Two M5 screws clamp the laminated core of a feeder magnet, and they need something to screw into on the core's free face. Nobody can hold a spanner there once the frame is closed. The same part must earth the core and take two earth leads with M4 ring terminals, each under its own screw.

From the pole faces and the magnet's axis, the M5 screws sit 56.5 mm behind and 14 mm either side. They reach 7 mm beyond the core's face. The core ends 61.5 behind, and cast resin beside it ends 47 behind. Bolt ends of a spring pack can come forward to 57.1 behind, within 8.5 mm of the axis. A frame plate stands 18 mm from the core's face.

The screws resist a pull of 250 N at 100 Hz. The hall is dry. Yearly need: 400.

One bar can be the nut for both M5 screws, and it cannot turn, so the magnet is tightened from the other side alone. I cut it by laser from 6 mm S235, then drill and tap it. Six millimetres gives the M5 thread 1.2 diameters, and the screws come out 1 mm beyond.

Zinc plating keeps the face conductive where it lies on the bare core, and this contact is the core's earth.

The bar spans 47.5 to 61.5 mm behind the poles, between the resin and the core's end. A 19 mm wide notch from the rear stops at 56 and clears the spring bolts by 1.1 mm.

The two M4 threads for the leads sit in the bridge in front of the notch, 52 behind the poles and 9 mm apart, so 7 mm screw heads fit side by side. Heads and terminals stay well inside the 18 mm to the frame plate. The upper end is cut at a slant.

CAD program (CadQuery, mm):

```python
"""Earth bar. The nut of the magnet's screws. It lies on a bare face of the core, and so earths it."""

from math import radians, tan
import cadquery as cq

MAGNET_TILT = 30
NUT_BAR_T = 6
TAIL_W = 38
TAIL_NOTCH, TAIL_NOTCH_W = 56, 19  # clears the spring pack's bolts where they come furthest forward
TAIL_HOLE, TAIL_PITCH = 56.5, 28  # in ears behind the path of the flux
MOUNT_W = 14
MOUNT_X = 54.5
TERMINAL_X, TERMINAL_PITCH = 52, 9  # two M4 in the earth bar


def pair(pitch, middle=0):
    return middle - pitch / 2, middle + pitch / 2


TAIL_HOLES = [(-TAIL_HOLE, z) for z in pair(TAIL_PITCH)]
TERMINALS = [(-TERMINAL_X, z) for z in pair(TERMINAL_PITCH)]


def tail_bar_blank():
    """The magnet's axis rises by MAGNET_TILT toward the poles, so the slanted upper end lies level."""
    (back, front), rise = pair(MOUNT_W, -MOUNT_X), MOUNT_W / 2 * tan(radians(MAGNET_TILT))
    return cq.Workplane("XZ").polyline([
        (back, -TAIL_W / 2),
        (front, -TAIL_W / 2),
        (front, TAIL_W / 2 - rise),
        (back, TAIL_W / 2 + rise),
        (back, TAIL_NOTCH_W / 2),
        (-TAIL_NOTCH, TAIL_NOTCH_W / 2),
        (-TAIL_NOTCH, -TAIL_NOTCH_W / 2),
        (back, -TAIL_NOTCH_W / 2),
    ]).close()


thickness = NUT_BAR_T

result = (
    tail_bar_blank()
    .pushPoints(TAIL_HOLES).circle(5 / 2)
    .pushPoints(TERMINALS).circle(4 / 2)
    .extrude(thickness)
)
```
